- Holds a brushless motor in line with an output shaft, inside a submarine model's dry cylinder.
- z runs from the face of the seal housing, along the shaft toward the motor.
- Housing: a pilot 25.95 mm across and 2 high; four M3 screws on a circle of 35 mm.
- Coupler: 11.5 mm across, from z 3.5 to 19.5. Its two set screws, at z 7.5 and 15.5, are tightened from the side with everything in place.
- Motor: 28 mm across, with its face at z 25. It has a centring boss 7.98 mm across and 2 high, a 4 mm shaft that reaches back to z 13, and M3 threads in pairs 16 and 19 mm apart.
- The motor sheds about 12 W, and the housing is its only way to the water.
- Peak torque 0.1 N m. 20 a year.

Torque is nothing here; heat and alignment decide. Through a wall 1.5 mm thick and 22 mm long, 12 W needs a difference of about 12 K in aluminium, and a few more where the windows narrow it. In plastic it would be thousands, so the motor would cook.

The mount is a cup turned from bar. Its 26 mm bore drops over the housing's pilot, and a reamed 8 mm eye in its floor takes the motor's boss. Both are cut in one chucking, so the two shafts line up without shims.

The floor is 3 mm thick and drilled for the motor's four screws. At the other end a 41 mm flange, also 3 mm, takes the housing's screws outside the 29 mm barrel and gives the heat a broad face to cross.

One 12 mm hole straight through both walls, centred at z 11.5, opens onto both set screws, so a key reaches them after the motor is on.

The part in FreeCAD (millimetres):

```python
"""Motor mount."""

import math
import FreeCAD as App
import Part
from FreeCAD import Vector

M3_CLEAR = 3.4
COUPLER_L = 16
COUPLER_GAP = 3.5
MOUNT_D, MOUNT_BORE, MOUNT_L, MOUNT_T, MOUNT_FLANGE_D, MOUNT_PCD, MOUNT_WINDOW, MOUNT_EYE = 29, 26, 25, 3, 41, 35, 12, 8
MOTOR_HOLES = [(9.5, 0), (-9.5, 0), (0, 8), (0, -8)]  # the 16 x 19 face of 28 mm outrunners


def circle_of(pcd, count, start=0):
    return [(pcd / 2 * math.cos(a), pcd / 2 * math.sin(a)) for a in (math.radians(start + k * 360 / count) for k in range(count))]


def section(points):
    """The half section of a turned piece, from (radius, z) points."""
    return Part.Face(Part.makePolygon([Vector(r, 0, z) for r, z in points + points[:1]]))


MOUNT_HOLES = circle_of(MOUNT_PCD, 4)
MOUNT_WINDOW_Z = COUPLER_GAP + COUPLER_L / 2

b, floor = MOUNT_BORE / 2, MOUNT_L - MOUNT_T
mount = section([(b + 0.5, 0), (MOUNT_FLANGE_D / 2, 0), (MOUNT_FLANGE_D / 2, MOUNT_T), (MOUNT_D / 2, MOUNT_T), (MOUNT_D / 2, MOUNT_L - 0.5),
                 (MOUNT_D / 2 - 0.5, MOUNT_L), (MOUNT_EYE / 2 + 0.3, MOUNT_L), (MOUNT_EYE / 2, MOUNT_L - 0.3), (MOUNT_EYE / 2, floor), (b, floor), (b, 0.5)]
                ).revolve(Vector(0, 0, 0), Vector(0, 0, 1), 360)
for x, y in MOUNT_HOLES:
    mount = mount.cut(Part.makeCylinder(M3_CLEAR / 2, MOUNT_T, Vector(x, y, 0)))
for x, y in MOTOR_HOLES:
    mount = mount.cut(Part.makeCylinder(M3_CLEAR / 2, MOUNT_T, Vector(x, y, floor)))
# windows to the coupler's set screws
mount = mount.cut(Part.makeCylinder(MOUNT_WINDOW / 2, MOUNT_FLANGE_D, Vector(0, -MOUNT_FLANGE_D / 2, MOUNT_WINDOW_Z), Vector(0, 1, 0)))

result = mount
Part.show(result)
```
